In a prosthetic knee's drive, one part must join two side walls 64 mm apart, hold a ball screw against 5.6 kN up or down, carry the motor and pass 1,130 N and 125 N m to a load cell; 150 a year, outdoors. From the screw's axis and the motor plate's seat as zero: the screw's bearing pair is 26 mm across and fills 5.1 below to 10.9 above; two 4.93 mm guide shafts stand 22 mm before and behind; the motor plate's M4 screws are 38 mm behind and 26 to each side; a 12 mm belt runs 16.4 below, round 48- and 16-tooth pulleys of 3 mm pitch, 53.3 apart; the load cell bolts on at 23.5 below, M5 on a 50 mm square. Nut screws descend to 14.6 above, a ring of 29.2 bore to 0.6; rods with 11.5 mm nuts dip to 8.4 below, 22.6 either side. Each wall brings three M4 screws (32 behind and 10 below, 8 behind and 18 below, 12 before and 8.5 below) and two 4 mm dowels, 17 below, 17 behind and 13 before. The shin shell's M3 screw comes up 37 before, the calf housing's two 49 behind and 28 to each side.

So many seats must agree that I mill them in one piece of 7075. It is a 5 mm deck with deep side rails, and the belt runs in the bay between them, 1 mm clear of its back.

The bearings are bored from below into a boss 28.4 mm across, which the moving ring passes with 0.4 mm to spare. The boss ends 14.3 mm up, just under the nut's screws. That leaves a 3.4 mm lip over the bearings for upward pull. The lip is relieved by 0.5 mm over the inner ring, so it touches only the outer one. A separate retainer, on four M4 threads, clamps the pair from below; the pair stands 0.1 mm proud so that the clamp bears on the rings.

Wells 14 mm across and 10 deep receive the rod ends. Behind, the deck forks round the motor's pulley, and its two arms carry the motor plate. The load cell's M5 threads go up into the solid rails.

CAD program (CadQuery, mm):

```python
"""Lower base. Its origin is on the screw's axis, on top of the deck."""

import math
import cadquery as cq

DRIVE_X = -8  # the screw's axis, measured from the knee's, as are CALF_SCREWS and SHELL_TAB_X
PRESS = 0.03
LEAD_IN = 0.3
PITCH = {3: 0.5, 4: 0.7, 5: 0.8, 6: 1, 8: 1.25}
WALL_IN = 32
DECK_TOP, DECK_T, BASE_DEPTH, BASE_REAR, BASE_FRONT, ARM_REAR, LIP_FRONT = -180, 5, 23.5, -42, 30, -54, 42
BELT_WAY, BOSS_R, BOSS_H, THRUST_D, THRUST_W, THRUST_LIP_D, NUT_WELL_D, NUT_WELL_DEPTH = 42, 14.2, 14.3, 26, 8, 22.5, 14, 10
LIP_RELIEF, SCREW_WAY_D = 0.5, 15  # the boss's lip runs on over the inner ring without touching it
BASE_SCREWS, BASE_DOWELS = [(-32, -10), (-8, -18), (12, -8.5)], [(-17, -17), (13, -17)]
DOWEL_D = 4
THRUST_PROUD = 0.1  # so that the retainer bears on the matched rings, not on the deck
RETAINER_L = 51
RETAINER_SCREWS = (30, 22)
SENSOR_SCREWS = (50, 50)
GUIDE_X = 22
GUIDE_D = 5
GUIDE_PLAY = 0.07
PUSH_Y = 22.6
BELT_PITCH = 3
MOTOR_TEETH = 16
SCREW_TEETH = 48
BELT_CENTRES, BELT_BACK, BELT_ROOM = 53.28, 0.8, 1  # for a stock belt of 69 teeth
MOTOR_PLATE_SCREWS = (-38, 26)
CALF_SCREWS = (-57, 28)
SHELL_TAB_X = 29
DECK_UNDER = DECK_TOP - DECK_T
THRUST_UNDER = DECK_UNDER - THRUST_PROUD
THRUST_TOP = THRUST_UNDER + 2 * THRUST_W
GUIDES, PUSH_RODS = [(-GUIDE_X, 0), (GUIDE_X, 0)], [(0, -PUSH_Y), (0, PUSH_Y)]
SCREW_PITCH_R, MOTOR_PITCH_R = (teeth * BELT_PITCH / (2 * math.pi) for teeth in (SCREW_TEETH, MOTOR_TEETH))
SIDES = (-1, 1)


def corners(length, width):
    return [(i * length / 2, j * width / 2) for i in SIDES for j in SIDES]


def facing(point, way):
    """A place at the point whose z axis looks that way."""
    return cq.Location(cq.Plane(origin=point, normal=way))


def on_side(side, y, points):
    """Places on a face that looks sideways, from (x, z) points."""
    return [facing((x, side * y, z), (0, side, 0)) for x, z in points]


def turned(profile):
    """The solid of an (r, z) profile turned about the z axis."""
    return cq.Workplane("XZ").polyline(profile).close().revolve(360, (0, 0), (0, 1))


def tapped(size, depth):
    """A blind thread below z = 0, with its core hole two pitches deeper."""
    core, end = (size - PITCH[size]) / 2, depth + 2 * PITCH[size]
    return turned([(0, 0), (size / 2, 0), (size / 2, -depth), (core, -depth), (core, -end), (0, -end)])


def seat(diameter, depth):
    """A reamed or bored seat with its lead-in below z = 0."""
    r = diameter / 2
    return turned([(0, 0), (r + LEAD_IN, 0), (r, -LEAD_IN), (r, -depth), (0, -depth)])


def drilled(diameter, depth, points=((0, 0),)):
    """Plain holes below z = 0."""
    return cq.Workplane("XY").pushPoints(list(points)).circle(diameter / 2).extrude(-depth)


def cut(body, tool, places):
    for place in places:
        body = body.cut(cq.Workplane(obj=tool.val().moved(place)))
    return body


def belt_outline(grow):
    """The outline of the belt's pitch line, grown all round, about the screw's axis."""
    screw_r, motor_r = SCREW_PITCH_R + grow, MOTOR_PITCH_R + grow
    c = (screw_r - motor_r) / BELT_CENTRES
    s = math.sqrt(1 - c**2)
    return (
        cq.Workplane("XY")
        .moveTo(-screw_r * c, screw_r * s)
        .threePointArc((screw_r, 0), (-screw_r * c, -screw_r * s))
        .lineTo(-BELT_CENTRES - motor_r * c, -motor_r * s)
        .threePointArc((-BELT_CENTRES - motor_r, 0), (-BELT_CENTRES - motor_r * c, motor_r * s))
        .close()
    )


half = [(ARM_REAR, WALL_IN), (ARM_REAR, 20), (BASE_REAR + 6, 20)]
nose = [(LIP_FRONT, 7), (BASE_FRONT, 29), (BASE_FRONT - 6, WALL_IN)]
outline = nose + half + [(x, -y) for x, y in reversed(nose + half)]

deck = (
    cq.Workplane("XY")
    .polyline(outline)
    .close()
    .extrude(-DECK_T)
    .edges("|Z")
    .filter(lambda e: abs(e.Center().x - half[2][0]) < 0.01)
    .fillet(7)
)

belt_way = (
    cq.Workplane("XY")
    .center(RETAINER_L / 2 + 1 - BELT_CENTRES, 0)
    .rect(2 * BELT_CENTRES, BELT_WAY)
    .extrude(-BASE_DEPTH)
    .edges("|Z")
    .fillet(8)
)
walls = (
    cq.Workplane("XY")
    .polyline(outline)
    .close()
    .extrude(-BASE_DEPTH)
    .intersect(
        cq.Workplane("XY")
        .center((BASE_REAR + BASE_FRONT) / 2, 0)
        .rect(BASE_FRONT - BASE_REAR, 80)
        .extrude(-BASE_DEPTH)
    )
    .cut(belt_way)
    .cut(belt_outline(BELT_BACK + BELT_ROOM).extrude(-BASE_DEPTH))
)

base = deck.union(walls).union(cq.Workplane("XY").circle(BOSS_R).extrude(BOSS_H))
base = base.cut(cq.Workplane("XY").circle(SCREW_WAY_D / 2).extrude(BASE_DEPTH, both=True))
base = base.cut(cq.Workplane("XY").circle(THRUST_LIP_D / 2).extrude(THRUST_TOP - DECK_TOP + LIP_RELIEF))
base = cut(base, seat(THRUST_D, 2 * THRUST_W - THRUST_PROUD), [facing((0, 0, -DECK_T), (0, 0, -1))])
base = cut(base, seat(GUIDE_D - GUIDE_PLAY - PRESS, DECK_T), [cq.Location((x, y, 0)) for x, y in GUIDES])
base = base.cut(drilled(NUT_WELL_D, NUT_WELL_DEPTH, PUSH_RODS))
base = base.cut(drilled(4, DECK_T, corners(*RETAINER_SCREWS)))
base = base.cut(drilled(3, DECK_T, [(SHELL_TAB_X - DRIVE_X, 0)]))
for side in SIDES:
    base = base.cut(drilled(3, DECK_T, [(CALF_SCREWS[0] - DRIVE_X, side * CALF_SCREWS[1])]))
    base = cut(base, tapped(4, 8.5), [cq.Location((MOTOR_PLATE_SCREWS[0], side * MOTOR_PLATE_SCREWS[1], 0))])
    base = cut(base, drilled(4, WALL_IN - BELT_WAY / 2), on_side(side, WALL_IN, BASE_SCREWS))
    base = cut(base, seat(DOWEL_D - PRESS, 7), on_side(side, WALL_IN, BASE_DOWELS))
base = cut(base, tapped(5, 10.5), [facing((x, y, -BASE_DEPTH), (0, 0, -1)) for x, y in corners(*SENSOR_SCREWS)])

result = base
```
